A robot's wrist shows its status by a band of light, visible from all sides, and this part is the window of that band. It sits between a ledge (z = 0) and a flange at z = 6 mm, both 84 mm across outside, round six metal posts whose outer faces lie on a 79 mm circle and which carry all the tool's load; LEDs shine out between the posts. An O-ring of 80 mm bore and 1 mm cord lies at each end, round the posts, to keep out splashes and dust. The ring may be knocked by hands and parts at 0 to 50 °C, and 1,000 are needed a year.

The ring has to pass light, stand knocks and seal, but carry nothing. Milky polycarbonate does this: it is tough, and it spreads the separate LEDs into a band. It is injection moulded.

It is 5.85 mm high in a 6 mm gap. The 0.15 mm left over lets the flange clamp on the metal posts and not on the plastic.

The outside is 84 mm across, flush with both neighbours. The bore is about 79.5 mm, clear of the posts by 0.2 to 0.3 mm, which leaves a wall of 2.2 mm. At each end the bore opens into a rebate that leaves 0.78 mm of height for the 1 mm O-ring, a squeeze of 22%. As little as 0.7 mm of wall remains outside the rebates.

The outside, the bore and both rebates taper slightly, so the ring leaves the mould in the axial direction without slides.

The model, in CadQuery:

```python
"""Light ring. The ledge on which it sits, z = 0 in the brief, is at z = 34 here."""

import cadquery as cq

GROOVE_DEPTH = 0.78
END_R = 42
END_RING = (34, 40)
END_POST_R = 39.5
END_SEAL_R = 40.5


def light_ring_bore():
    """The ring's inside from foot to top, with a rebate for an O-ring at each end."""
    (low, high), rebate_r = END_RING, END_SEAL_R + 0.65
    return [(rebate_r + 0.05, low), (rebate_r, low + GROOVE_DEPTH), (END_POST_R + 0.3, low + GROOVE_DEPTH),
            (END_POST_R + 0.2, high - GROOVE_DEPTH), (rebate_r, high - GROOVE_DEPTH), (rebate_r + 0.05, high - 0.15)]


ring = (
    cq.Workplane("XZ")
    .polyline([(END_R, END_RING[0]), (END_R - 0.1, END_RING[1] - 0.15), *light_ring_bore()[::-1]])
    .close()
    .revolve(360, (0, 0, 0), (0, 1, 0))
)

result = ring
```
